The upper rear opening of a bench robot needs a removable closure that vents the electronics bay and, once off, gives access to the controller. Measured from the centre line and the lower skin's top edge, the opening is 674 mm wide and 345 mm high in the middle, and its arched top falls to 331 mm at the sides, with 32 mm corners; 4 mm inside the skins' outer surface lies a flat frame face, 632 mm wide and reaching 321 mm up, with captive M4 threads at 0 and ±311 mm, 79 and 310 mm up. Air passes the frame from 15 to 295 mm either side of centre and 227 to 302 mm up, apart from one 24 mm upright bar a side; the panel carries only its own weight indoors, one person takes it off, and 300 are needed a year.

One person has to take this panel off and hold it, so weight matters more than strength. In 2 mm aluminium it weighs 0.672 x 0.342 x 0.002 x 2,680 = 1.2 kg before its holes; steel would be 3.6 kg.

It is a flat laser-cut blank, powder-coated. The frame backs it to within 23 mm of its edges, so it needs no folds. At 2 mm thick it lies 2 mm below the skins' surface. The outline follows the arched opening with 1 mm of gap at the sides and top, and 2 mm at the bottom.

Six 4.5 mm holes match the M4 threads. Two fields of 6.5 mm holes lie over the frame's air windows. There are 390 holes, which open 390 x 33.2 = 12,900 mm² before the bars behind them are counted. Staggering the rows leaves 3 mm of metal between neighbouring holes, more than the sheet's thickness.

The part in CadQuery (millimetres):

```python
"""Rear panel, where it sits in the robot: X from the centre line, Y to the rear, Z up from the bench. The lower skin's top edge is at Z = 181."""

import cadquery as cq

SIDES = (-1, 1)
HALF = 357
BACK = 348
SKIN = 4
CORNER = 52
ROOF, DROP = 546, 16  # the housing's roof at the back, and its drop
LOW_SEAM = 182
SEAM = 2
REAR_RIM = 20
SHEET = 2
FRAME_Y = BACK - SKIN
REAR_VENTS = [(s * (32 + 6.5 * i), 411 + 7 * j) for s in SIDES for i in range(39) for j in range(10) if (i + j) % 2]
CLEARANCE = {4: 4.5}
SCREWS = [(x, z) for x in (-311, 0, 311) for z in (260, 491)]

inset = REAR_RIM + 1
x, low, high = HALF - inset, LOW_SEAM + SEAM / 2, ROOF - inset
drop = DROP * (x / HALF) ** 2

result = (
    cq.Workplane("XZ", origin=(0, FRAME_Y, 0))
    # crowned roof, upright sides, round corners
    .moveTo(-x, low)
    .lineTo(x, low)
    .lineTo(x, high - drop)
    .threePointArc((0, high), (-x, high - drop))
    .close()
    .extrude(-SHEET)
    .edges("|Y").edges(">Z").fillet(CORNER - inset)
    # rear panel screws
    .pushPoints(SCREWS).circle(CLEARANCE[4] / 2).cutBlind(-SHEET)
    # vents
    .pushPoints(REAR_VENTS).circle(6.5 / 2).cutBlind(-SHEET)
)
```
